- Catches drips from a coffee machine's brew unit, keeps them off the mains parts below and leads them into the capsule bin.
- Datum: machine midplane, front face of an upright bulkhead, at the bottom of the notch that carries the gutter. The notch is 67.6 mm wide and 17.3 mm deep. Draft thins the bulkhead equally from both faces: it is 2.5 mm thick at the side walls, where the datum is taken, 2.2 mm at the notch's ends and 1.6 mm at the midplane.
- Drips fall up to 30 mm either side, as far as 80 mm behind the datum. The brew unit's underside is 17.6 mm up.
- The bin's rear wall is 2 to 4 mm in front of the datum, its rim 10.7 mm down. Two roofs over the bin's sides, 7.7 mm down, leave 54 mm open between them.
- Two side ledges, 40 to 68 mm back, carry the rear. They rise from 4.2 to 7.1 mm and reach in to 29.5 mm from the midplane.
- A soft 5 mm bleed hose arrives level from behind, 20 mm right and 13.1 mm up. It spits air and water and must be held, aimed forward.
- Water up to 90 °C; flame-retardant. 20,000 a year.

Water has to run forward over the bulkhead into the bin, so the floor falls 6°, about 10 mm over the 97 mm length, and the front is left open. It is a single moulding with no joint above the mains parts. Flame-retardant PP suits hot water, with 1.8 mm walls and drafted sides.

The lip reaches 14 mm ahead of the bulkhead, well inside the bin's rear wall. A rib under it makes drops fall there, so they can't creep back along the underside. The outer 4 mm at each side drips onto the inner edges of the bin's roofs and runs off them into the bin. Two more ribs straddle the bulkhead and fix the gutter fore and aft without screws.

The bleed hose pushes through a 4.7 mm hole in the rear wall and a block just inside it. That grips the 5 mm hose over about 8 mm and points it level down the channel, so the spray stays below the rim. The hole costs the mould one side pin.

The block lies 75 to 82 mm behind the datum, where drips still fall. From a flat top level with the rim, water could run over the rear wall onto the mains parts, and a flat top 1 mm lower could still hold a drop taller than that step. So the top is rounded to a 5 mm radius and sheds water to both sides into the channel. The rear wall stands 1 mm above its middle and 3 mm above its sides; this leaves 0.85 mm over the hole.

CAD program (CadQuery, mm):

```python
"""Drip gutter. In one piece under the brew unit, it keeps drips off the mains parts and leads them into the bin.

x runs right, y back and z up. The brief's datum lies at (0, 72, 149.2).
"""

from math import radians, tan
import cadquery as cq

RIGHT, DOWN = (1, 0, 0), (0, 0, -1)
WALL = 2.5
BULKHEAD_Y = 72
GUTTER_X = 33.5
GUTTER_Y = (58, 155)
GUTTER_Z = 147.7
GUTTER_TOP = 166.5
GUTTER_T = 1.8
GUTTER_FALL = 6
BLEED_D = 5
BLEED_END, BLEED_HOLE, BLEED_SOCKET = (20, 142, 162.3), BLEED_D - 0.3, 8


def facing_down(point):
    """A workplane through a point that looks down, with its y towards the front."""
    return cq.Workplane(cq.Plane(point, RIGHT, DOWN))


def under_gutter(y):
    return GUTTER_Z + (y - GUTTER_Y[0]) * tan(radians(GUTTER_FALL))


def gutter_form(inset):
    """The gutter's outside, or with an inset its inside, which is open in front."""
    front, rear = GUTTER_Y
    length = rear - front + inset
    plan = (
        cq.Sketch()
        .rect(2 * (GUTTER_X - inset), length)
        .vertices("<Y")
        .fillet(4 - inset)
    )
    form = (
        facing_down((0, rear - inset - length / 2, GUTTER_TOP))
        .placeSketch(plan)
        .extrude(GUTTER_TOP - GUTTER_Z + 1, taper=1)
    )
    y0, y1 = front - 10, rear + 10
    above_floor = (
        cq.Workplane("YZ")
        .polyline([
            (y0, under_gutter(y0) + inset),
            (y1, under_gutter(y1) + inset),
            (y1, GUTTER_TOP + 5),
            (y0, GUTTER_TOP + 5),
        ])
        .close()
        .extrude(GUTTER_X + 5, both=True)
    )
    return form.intersect(above_floor)


def bleed_hole(length=BLEED_SOCKET + 1):
    return (
        cq.Workplane("XZ", origin=(BLEED_END[0], GUTTER_Y[1] - BLEED_SOCKET - 0.5, BLEED_END[2]))
        .circle(BLEED_HOLE / 2)
        .extrude(-length)
    )


gutter = gutter_form(0).cut(gutter_form(GUTTER_T))

for y in (GUTTER_Y[0] + 1.5, BULKHEAD_Y - 0.7, BULKHEAD_Y + WALL + 0.7):  # a drip edge, and two ribs astride the bulkhead
    rib = facing_down((0, y, under_gutter(y) + 0.5)).rect(2 * GUTTER_X - 3, 1.4).extrude(4, taper=1)
    gutter = gutter.union(rib)

# a socket grips the bleed hose and aims it down the gutter
socket_x, socket_y = BLEED_D + 3, BLEED_SOCKET - 1
socket_depth = GUTTER_TOP - under_gutter(GUTTER_Y[1]) - 0.2
spread = 2 * socket_depth * tan(radians(1))
socket = (
    facing_down((BLEED_END[0], GUTTER_Y[1] - 1 - socket_y / 2, GUTTER_TOP))
    .rect(socket_x, socket_y)
    .workplane(offset=socket_depth)
    .rect(socket_x + spread, socket_y + spread)
    .loft(ruled=True)
)
# its round top lies 1 mm below the rim, so that drips run off its sides and not over the rear wall
crown = 5
socket = socket.intersect(
    cq.Workplane("XZ", origin=(BLEED_END[0], GUTTER_Y[1], GUTTER_TOP - 1 - crown))
    .circle(crown)
    .extrude(2 * BLEED_SOCKET)
)
gutter = gutter.union(socket).cut(bleed_hole())

result = gutter
```
